A fitter earths a transformer by pushing a lead's receptacle down on this part. It sits on top of the core, a surface 47.5 mm deep made of the edges of 0.5 mm steel sheets.

The receptacle fits a flat blade to IEC 61210: 6.3 mm wide, 0.8 mm thick, at least 8 mm long, with a 1.7 mm detent hole 3.7 mm from the tip and a tip bevelled 10 degrees on both faces. It comes from straight above with up to 80 N. Terminal housings nearby rise 13 mm above the core; do not stand taller than they do.

The connection to the core must be permanent and conduct well. Afterwards the whole transformer is dipped in resin and cured, and the blade must come out bare. We need 20,000 a year.

The receptacle fixes the blade; what is left to design is its hold on the core. Mild steel DC01 welds to the core's sheets, and brass plating protects the contact faces. A progressive die makes the tab from one 0.8 mm strip, bent to an L.

The base is 8 x 10 mm. Two projections, 1 mm across at the tip and 0.3 mm high, concentrate the current of a capacitor-discharge weld, then collapse so the base lies flat. An 80 N push acts 1.2 mm outside the flat base and bends it to about 113 MPa.

The strip stays 8 mm wide up to a shoulder at 3 mm, which leaves 8.2 mm of blade. The total height is 11.2 mm. Chamfers and bevels of 0.9 mm lead the receptacle on; the bevels need a coining step. A silicone cap covers the blade during impregnation.

The part in build123d (millimetres):

```python
"""Earth tab."""

from math import radians, tan
from build123d import *

TAB_W, TAB_T, TAB_H, TAB_LEAD, TAB_HOLE, TAB_HOLE_Z = 6.3, 0.8, 11.2, 0.9, 1.7, 7.5
TAB_BASE_W, TAB_BASE_L, TAB_SHOULDER, TAB_BEVEL = 8, 10, 3, 10  # length of the base and angle of the tip's bevels
PROJECTION_D, PROJECTION_H, PROJECTION_YS = 1, 0.3, (4, 7.5)


def span(u0, u1, v0, v1, mode=Mode.ADD):
    """A rectangle of the open sketch, by its sides."""
    Polygon((u0, v0), (u1, v0), (u1, v1), (u0, v1), align=None, mode=mode)


def bent_strip(middle, thickness, radius, width):
    """Sheet bent along a middle line in YZ."""
    with BuildPart(mode=Mode.PRIVATE) as strip:
        with BuildSketch(Plane.YZ):
            with BuildLine():
                FilletPolyline(*middle, radius=radius + thickness / 2)
            trace(line_width=thickness)
        extrude(amount=width / 2, both=True)
    return strip.part


with BuildPart() as tab:
    add(bent_strip([(TAB_BASE_L, TAB_T / 2), (TAB_T / 2, TAB_T / 2), (TAB_T / 2, TAB_H)], TAB_T, TAB_T, TAB_BASE_W))
    with BuildSketch(Plane.XZ) as blade:
        span(-TAB_W / 2, TAB_W / 2, 0, TAB_H)
        chamfer(blade.vertices().group_by(Axis.Y)[-1], TAB_LEAD)
        span(-TAB_BASE_W / 2, TAB_BASE_W / 2, 0, TAB_SHOULDER)
        with Locations((0, TAB_HOLE_Z)):
            Circle(TAB_HOLE / 2, mode=Mode.SUBTRACT)
    extrude(amount=-TAB_BASE_L, mode=Mode.INTERSECT)
    # both faces are bevelled at the tip, to spread the receptacle's rolls
    bevel = TAB_LEAD * tan(radians(TAB_BEVEL))
    with BuildSketch(Plane.YZ):
        span(0, TAB_T, TAB_H - TAB_LEAD, TAB_H)
        Polygon((0, TAB_H - TAB_LEAD), (TAB_T, TAB_H - TAB_LEAD), (TAB_T - bevel, TAB_H), (bevel, TAB_H),
                align=None, mode=Mode.SUBTRACT)
    extrude(amount=TAB_W, both=True, mode=Mode.SUBTRACT)
    # two embossed weld projections; they collapse in welding, but are drawn whole
    for z, mode in ((0, Mode.ADD), (TAB_T, Mode.SUBTRACT)):
        with Locations(*[(0, y, z - PROJECTION_H / 2) for y in PROJECTION_YS]):
            Cone(PROJECTION_D / 2, PROJECTION_D / 2 + PROJECTION_H, PROJECTION_H, mode=mode)

result = tab.part
```
